- Front wall and top of an electrical cabinet on a machine's roof. Three cabinets a machine, so 36 a year.
- Datum: the roof's surface, the cabinet's front face and its middle across.
- Steel end walls, 1.5 thick, stand 735 apart over their outsides. A steel floor lies between them; the rear has a removable cover 787.5 behind the front, screwed to flanges of the end walls that reach 28 in from their outsides.
- A mounting plate with the electrics, reaching 492 high, slides in from the rear.
- In front stands a filter housing. Two hooks on its foot, 60 wide and 1.5 thick, catch under the front wall at 267.5 on each side of the middle.
- A PVC cable trunk, 80 wide, lies on top with its middle 44 behind the front. It weighs about 5 kg, plus cables, shared by the three cabinets. Cables drop from it at the cabinet's middle through a bush with a flange of 54.
- Indoor air of a chip plant.

Front and top are one sheet with a single bend, so no seam lies along the upper front edge, over the electrics.

- **Size:** 732 wide, to fit between the end walls, and 520 high. Inside, 27 remain above the mounting plate.
- **Thickness 1.5:** the trunk's few kilograms lie 44 behind the front wall, which carries them down on edge. The wide top hardly has to bear anything.
- **Hook notches:** two in the lower edge, 64 wide and 2 high. They give the hooks 2 on each side and 0.5 in height, and hold the housing's rear without screws that nobody could reach between the two boxes.
- **Top:** a hole of 60 clears the bush's flange. Two pilot holes take tapping screws, which hold the trunk from above.
- **Rear edge:** the top ends 783.5 behind the front, which clears the bends of the end walls' flanges. Between the flanges a tongue 677 wide reaches 3 further back, to 1 from the cover. A straight edge would leave an open slit there, 4 wide and 679 long, through which drips and ends of wire can fall into the cabinet. Drips and thin ends of wire can still get in by the 1 left at the cover, and by 2.5 in front of each flange. So the cover must get a lip over its whole width of 732, folded 20 forward over the top and 1.5 clear of it, which is asked of its designer. A still longer top wouldn't do, as it must stay clear of the flanges and the cover.
- **Material and process:** DC01 folds and welds well. At 36 a year it is laser-cut and folded without special tools, welded to ends and floor, then powder-coated, so the welds are covered too.

The model, in CadQuery:

```python
"""Cabinet shell. z = 0 is the roof's surface and y = 0 the cabinet's middle; its front face lies at x = -1111, and its rear toward -x."""

import cadquery as cq

DEPTH = 1900
STEEL = 1.5
SHORT = 735
HOOK_W = 60
HOOK_L = 20
HOOK_ROOM = 2
HOUSING_FIXING = 100
CABINET_X, CABINET_H = (STEEL - DEPTH, -1111), 520
TRUNK_X = (-1195, -1115)
TRUNK_HOLE = 50
TRUNK_PILOT = 2.3
TONGUE_L = 3
TONGUE_W = 677

front, back = CABINET_X[1], CABINET_X[0] + 4
trunk_middle = (TRUNK_X[0] + TRUNK_X[1]) / 2

# Front and top, folded from one sheet
shell = (
    cq.Workplane("XZ")
    .polyline([
        (front, 0),
        (front, CABINET_H),
        (back, CABINET_H),
        (back, CABINET_H - STEEL),
        (front - STEEL, CABINET_H - STEEL),
        (front - STEEL, 0),
    ])
    .close()
    .extrude(SHORT / 2 - STEEL, both=True)
)
shell = shell.edges(
    cq.selectors.NearestToPointSelector((front - STEEL, 0, CABINET_H - STEEL))
).fillet(STEEL)
shell = shell.edges(
    cq.selectors.NearestToPointSelector((front, 0, CABINET_H))
).fillet(2 * STEEL)

# Between the end walls' flanges the top reaches back to 1 from the cover
tongue = (
    cq.Workplane("XY", origin=(back - TONGUE_L / 2, 0, CABINET_H - STEEL))
    .box(TONGUE_L, TONGUE_W, STEEL, centered=(True, True, False))
)
shell = shell.union(tongue)

# Pilot holes for the trunk's tapping screws, which bite in the cabinet's steel top
trunk_plane = cq.Workplane("XY", origin=(trunk_middle, 0, CABINET_H))
shell = (
    shell.copyWorkplane(trunk_plane)
    .rarray(1, SHORT - 200, 1, 2)
    .hole(TRUNK_PILOT, STEEL)
)

# At each of these notches a housing is hooked in
hook_notches = (
    cq.Workplane("XY", origin=(front - HOOK_L / 2, 0, 0))
    .rarray(1, SHORT - 2 * HOUSING_FIXING, 1, 2)
    .box(HOOK_L, HOOK_W + 4, HOOK_ROOM, centered=(True, True, False))
)
shell = shell.cut(hook_notches)

shell = (
    shell.copyWorkplane(trunk_plane)
    .pushPoints([(0, 0)])
    .hole(TRUNK_HOLE + 10, STEEL)  # clears the trunk's bush
)

result = shell
```
